Partway along each side of a sunroof frame, a bracket ties the aluminium guide rail to the car body. Measured outward from the rail's inner face, the rail offers the flat underside of a 2 mm sill that ends at 34 mm, with three holes for 4 mm rivets at 27 mm. The body has an M6 bolt at 57 mm, level with the sill's underside; along the rail the rivets lie 60 and 22 mm ahead of the bolt and 16 mm behind it. The bolt may be 2 mm off across the car and 1 mm along it. A gutter hangs below the sill inside 2 mm, and the body leaves room out to 80 mm. Wind can lift one side of the roof with 335 N; take all of it here. Both sides of the car need one, 60,000 a year, in damp and road salt.

A flat plate reaches from sill to bolt, because both faces lie at one level. With no bend or countersink it can be turned over to serve the other side, so one blanking tool makes all 60,000.

The load acts 30 mm from the rivet line. Along that line the plate is 100 mm wide, less three 4.1 mm holes, and 3 mm thick: 335 × 30/(88 × 3²/6) = 76 MPa, about a third of the yield of S235. Mild steel is therefore enough, and paint keeps off the salt.

The bolt's slot is 11 × 9 mm, giving an M6 bolt 2.5 mm each way across the car and 1.5 mm along it. The inner edge starts at 4 mm, clear of the gutter. Outside the sill the plate narrows to a rounded end round the bolt.

The model, in CadQuery:

```python
"""Side tab."""

import cadquery as cq

TAB_T = 3
TAB_SLOT_U = 57
TAB_SLOT = (11, 9)
TAB = [(4, -72, 5), (48, -72, 10), (78, 11, 26), (50, 28, 10), (4, 28, 5)]  # u, y, corner radius
RIVET_U, RIVET_Y, RIVET_HOLE = 27, (-60, -22, 16), 4.1


tab = cq.Workplane("XY").polyline([c[:2] for c in TAB]).close().extrude(TAB_T / 2, both=True)
for x, y, radius in TAB:
    tab = tab.edges("|Z").edges(cq.selectors.NearestToPointSelector((x, y, 0))).fillet(radius)

openings = (
    cq.Workplane("XY")
    .pushPoints([(TAB_SLOT_U, 0)])
    .slot2D(*TAB_SLOT)
    .pushPoints([(RIVET_U, y) for y in RIVET_Y])
    .circle(RIVET_HOLE / 2)
    .extrude(TAB_T, both=True)
)

result = tab.cut(openings)
```
